This cover closes the wire side of a network jack and holds eight punched wires down; it must come off by hand and fit either way round. It may fill the space from z 0, its outside, to the deck at z 8.7, and from x 12.8 to 31, x being measured from the jack's plug face and y from its centre. Inside stand two rows of towers, y ±3.5 to 7.15, reaching z 2.4, with 1.2 mm wire slots at x 16.3, 19.5, 24.4 and 27.6; in each slot a terminal fills y ±5.17 to 5.63 and insulation ribs y ±3.55 to 3.95 and ±6.65 to 7.05, the ribs only from z 4.2 to the deck. The middle towers have undercuts to y ±6.7 from z 6.9 to 8.7, x 20.85 to 23.05; from z 6.9 their end slopes out to the tower's face at z 6.4. A 6 mm cable runs along x at z 7.65, and the wires have insulation of 0.9 to 1.05 mm. The jack is 17 mm wide, used indoors from -10 to 60 °C, V-0, one million a year.

To fit either way round, hooks, notches and stuffers are all symmetric about x 21.95, the middle of the slots, and the cable way runs right through.

PC-ABS V0 gives skirts that spring. Each carries a 0.5 mm hook that catches about 0.4 mm under the middle tower, with a ramp both ways so that a pull by hand frees it. A tapered window through the roof forms each hook, so a plain two-plate mould does without slides.

In every slot a stuffer 1.1 mm thick at its root fits between the inner insulation rib and the terminal, y 4.0 to 5.1. It stops 0.9 mm above the deck, so it squeezes thick insulation by up to 0.15 mm and only touches the thinnest. Webs from a cored box between the tower rows carry the stuffers. The box is arched at 6.5 mm diameter, which guides the cable without clamping it.

Notches in the skirts clear the wire ends, and grooves across the outside give grip.

The model, in CadQuery:

```python
"""Cap."""

import math

import cadquery as cq

LENGTH = 31.0
WIDTH = 17.0
DRAFT = 0.5
PLAY = 0.1
EDGE = 0.3
SIDES = (1, -1)
DECK_Z = 8.7
BEVEL_W, BEVEL_H, BEVEL_R = 1.1, 2.1, 4
SLOT_X = (16.3, 19.5, 24.4, 27.6)
PEAK_Z = (2.4, 4.2)
CABLE_D = 6.5
CABLE_Z = 7.65
WALL = 1.1
CAP_X, SKIRT_Y, SKIRT_Z, TAB_STEP = 12.9, 7.25, 7.5, 0.15
NOTCH_W, WINDOW_W, EDGE_NOTCH = 1.5, 2.0, 0.7
CAP_ROOF, CAP_HOOK, CAP_HOOK_Z, CLAMP_Y, CLAMP_Z, OVAL = 1.5, 0.5, 6.9, 3.5, 5.0, (12.0, 9.0)
STUFFER_T, STUFFER_Y, WIRE_D = 1.1, (4.0, 5.1), 0.9
CAP_MID = (CAP_X + LENGTH) / 2
WINDOW_X = (CAP_MID - WINDOW_W / 2, CAP_MID + WINDOW_W / 2)

half = WIDTH / 2


def mirrored(points):
    return points + [(-y, z) for y, z in reversed(points)]


def along_x(x0, x1, yz):
    return cq.Workplane("YZ", origin=(x0, 0, 0)).polyline(yz).close().extrude(x1 - x0)


def along_y(xz):
    """A prism over the full width of the cap."""
    return cq.Workplane("XZ", origin=(0, half, 0)).polyline(xz).close().extrude(WIDTH)


def along_z(z0, z1, x0, x1, y0, y1, taper=0):
    """A block from z0 to z1; a positive taper narrows it on the way."""
    return (
        cq.Workplane("XY", origin=((x0 + x1) / 2, (y0 + y1) / 2, z0))
        .rect(abs(x1 - x0), abs(y1 - y0))
        .extrude(z1 - z0, taper=taper)
    )


def cap_window(s):
    """The room from the roof to a hook's ramp; its sides lean 3 degrees."""
    section = [
        (s * (SKIRT_Y - 1.2), 0),
        (s * (SKIRT_Y + 0.15), 0),
        (s * (SKIRT_Y + 0.05), CAP_HOOK_Z - 0.6),
        (s * (SKIRT_Y - CAP_HOOK), CAP_HOOK_Z),
    ]
    lean = DECK_Z * math.tan(math.radians(3))
    sides = along_y([(WINDOW_X[0], 0), (WINDOW_X[1], 0), (WINDOW_X[1] - lean, DECK_Z), (WINDOW_X[0] + lean, DECK_Z)])
    return along_x(*WINDOW_X, section).intersect(sides)


# roof and two skirts, which seat on the block's deck
cap = (
    cq.Workplane("XY", origin=(CAP_MID, 0, DECK_Z))
    .sketch()
    .rect(LENGTH - CAP_X, WIDTH)
    .vertices()
    .fillet(EDGE)
    .finalize()
    .extrude(-DECK_Z, taper=DRAFT)
)
profile = (
    along_x(
        CAP_X,
        LENGTH,
        mirrored([
            (half - BEVEL_W, 0),
            (half, BEVEL_H),
            (half, SKIRT_Z),
            (half - TAB_STEP, SKIRT_Z),
            (half - TAB_STEP, DECK_Z),
        ]),
    )
    .edges("|X")
    .edges("<Y or >Y")
    .edges("<Z")
    .fillet(BEVEL_R)
)
cap = cap.intersect(profile)
skirt_top = SKIRT_Y + (DECK_Z - CAP_ROOF) * math.tan(math.radians(DRAFT))
cap = cap.cut(along_x(0, 2 * LENGTH, mirrored([(SKIRT_Y, CAP_ROOF), (skirt_top, DECK_Z)])))

# wire notches part the skirts' edges into tabs; the middle one is shorter
notch = (
    along_y([(-NOTCH_W / 2, DECK_Z), (-EDGE, SKIRT_Z), (EDGE, SKIRT_Z), (NOTCH_W / 2, DECK_Z)])
    .edges("|Y")
    .edges("<Z")
    .fillet(0.3)
)
for x in SLOT_X:
    cap = cap.cut(notch.translate((x, 0, 0)))
cap = cap.cut(along_z(DECK_Z - 0.5, DECK_Z, SLOT_X[1], SLOT_X[2], -half, half))

# box between the tower rows, with the cable arch; the cable's way runs right through, so that the cap fits either way round
cap = cap.union(along_z(CAP_ROOF, CLAMP_Z, CAP_X + PLAY, LENGTH - PLAY, -CLAMP_Y, CLAMP_Y, DRAFT))
cap = cap.union(along_z(CAP_ROOF, CABLE_Z - WALL, LENGTH - PLAY - WALL, LENGTH - PLAY, -CLAMP_Y, CLAMP_Y, DRAFT))
grow = (CABLE_Z - CAP_ROOF) * math.tan(math.radians(DRAFT))
cap = cap.cut(
    along_z(
        CABLE_Z,
        CAP_ROOF,
        CAP_X + PLAY + WALL - grow,
        LENGTH - PLAY - WALL + grow,
        WALL - CLAMP_Y - grow,
        CLAMP_Y - WALL + grow,
        DRAFT,
    )
)
cap = cap.cut(cq.Workplane("YZ", origin=(CAP_X, 0, CABLE_Z)).circle(CABLE_D / 2).extrude(LENGTH - CAP_X))

for s in SIDES:
    # a web from the box carries a stuffer in each wire slot, which clamps the wire on the deck between pinch rib and terminal
    for x in SLOT_X:
        for y, tip in ((CLAMP_Y - PLAY, PEAK_Z[1]), (STUFFER_Y[0], DECK_Z - WIRE_D)):
            cap = cap.union(
                along_z(CAP_ROOF, tip, x - STUFFER_T / 2, x + STUFFER_T / 2, s * y, s * STUFFER_Y[1], DRAFT)
            )
    # hook with a ramp each way, moulded through a window that notches the roof's edge
    tip, root = s * (SKIRT_Y - CAP_HOOK), s * (SKIRT_Y + PLAY)
    hook = [(root, CAP_ROOF), (tip, CAP_HOOK_Z), (tip, CAP_HOOK_Z + EDGE), (root, DECK_Z - 0.5)]
    cap = cap.union(along_x(WINDOW_X[0] + 0.4, WINDOW_X[1] - 0.4, hook))
    cap = cap.cut(cap_window(s))
    cap = cap.cut(along_z(0, EDGE_NOTCH, *WINDOW_X, s * SKIRT_Y, s * half))

# grip grooves
groove = along_y([(-0.35, 0), (0, 0.35), (0.35, 0)]).edges("|Y").edges(">Z").fillet(0.2)
for x in SLOT_X:
    cap = cap.cut(groove.translate((x, 0, 0)))

# two slots and the oval recess in the outer face
cap = cap.cut(
    cq.Workplane("XY").pushPoints([(CAP_X + 1.5, 0), (LENGTH - 1.5, 0)]).slot2D(8, 0.7, 90).extrude(0.25)
)
cap = cap.cut(cq.Workplane("XY", origin=(CAP_MID, 0, 0)).ellipse(OVAL[0] / 2, OVAL[1] / 2).extrude(0.4))

result = cap
```
